- Part of a steel frame on a robot track's carriage. It ties two side tubes together and roofs the cables that bend beneath.
- Heights count from the frame's base plate.
- Side tubes: inner faces 270 mm apart, tops at 80 mm. This part must end level with them.
- Cables below: up to 50 mm high.
- Free length along the travel: 130 mm, between a front tube and the rear posts.
- Load: a 100 kg fitter may put a foot on it.
- Indoors, painted; 60 a year.

Between the cables at 50 mm and the tube tops at 80 mm there are 30 mm. A flat hollow section 20 mm high fits there and leaves 10 mm above the cables.

I take 100 x 20 x 2 mm S235, sawn square to 270 mm and welded between the side tubes. The 100 mm width covers most of the 130 mm opening in one piece. A foot at mid-span gives 1,000 x 270 / 4 = 67.5 Nm, about 20 MPa, so the thin wall is enough.

Welding closes both ends, so a 4 mm hole in the underside lets the hot air out. Facing down, it collects no dirt.

The model, in build123d:

```python
"""Tier deck. z = 0 is the middle of its height, 70 mm above the frame's base plate."""

import math
from typing import NamedTuple
from build123d import *

class Holes(NamedTuple):
    """Like holes: "plain", "tap" or "ream"; through unless a depth is given; head is a counterbore's diameter and depth."""
    kind: str
    d: float
    at: list
    depth: float = 0
    head: tuple = ()
    fine: float = 0


down = (0, 0, -1)
coarse = {4: 0.7, 5: 0.8, 6: 1, 8: 1.25, 10: 1.5, 12: 1.75, 16: 2, 20: 2.5}
frame_half = 185
frame_tube = 50
tier_deck = (100, 20, 2)
vent_d = 4
tier_deck_tube = (*tier_deck, 2 * (frame_half - frame_tube))
vent_holes = [Holes("plain", vent_d, [(110, 0)])]


def drill(groups, face, through):
    """Cuts groups of holes into the piece being built, from a face whose z points out of it."""
    for h in groups:
        with Locations(face), Locations(*h.at):
            Cylinder(h.d / 2, h.depth or through, align=hanging, mode=Mode.SUBTRACT)
            if h.head:
                Cylinder(h.head[0] / 2, h.head[1], align=hanging, mode=Mode.SUBTRACT)
            if h.kind == "tap" and h.depth:
                Cylinder(tap_drill(h) / 2, h.depth + 2 * coarse[h.d], align=hanging, mode=Mode.SUBTRACT)
            if h.kind == "ream" and h.depth:
                with Locations((0, 0, -h.depth)):
                    Cone(0, h.d / 2, 0.3 * h.d, align=hanging, mode=Mode.SUBTRACT)  # the drill's point


def tap_drill(h):
    return {8: 6.8, 12: 10.2}.get(h.d, h.d - coarse[h.d]) if not h.fine else h.d - h.fine


hanging = (Align.CENTER, Align.CENTER, Align.MAX)


def box_tube(w, h, wall, length, start=0, end=0):
    """Hollow section along x from 0 to length, w along y and h along z; start and end are mitres."""
    with BuildPart() as tube:
        with BuildSketch(Plane.YZ.offset(-w)):
            RectangleRounded(w, h, 2 * wall)
            RectangleRounded(w - 2 * wall, h - 2 * wall, wall, mode=Mode.SUBTRACT)
        extrude(amount=length + 2 * w)
        split(bisect_by=Plane((0, 0, 0), z_dir=(1, -math.tan(math.radians(start)), 0)), keep=Keep.TOP)
        split(bisect_by=Plane((length, 0, 0), z_dir=(1, -math.tan(math.radians(end)), 0)), keep=Keep.BOTTOM)
    return tube.part


def tube_face(section, way):
    """The wall of a hollow section that looks that way."""
    return Plane((0, way[1] * section[0] / 2, way[2] * section[1] / 2), x_dir=(1, 0, 0), z_dir=way)


section = tier_deck_tube
groups = vent_holes
way = down

with BuildPart() as tube:
    add(box_tube(*section))
    drill(groups, tube_face(section, way), section[2])

result = tube.part
```
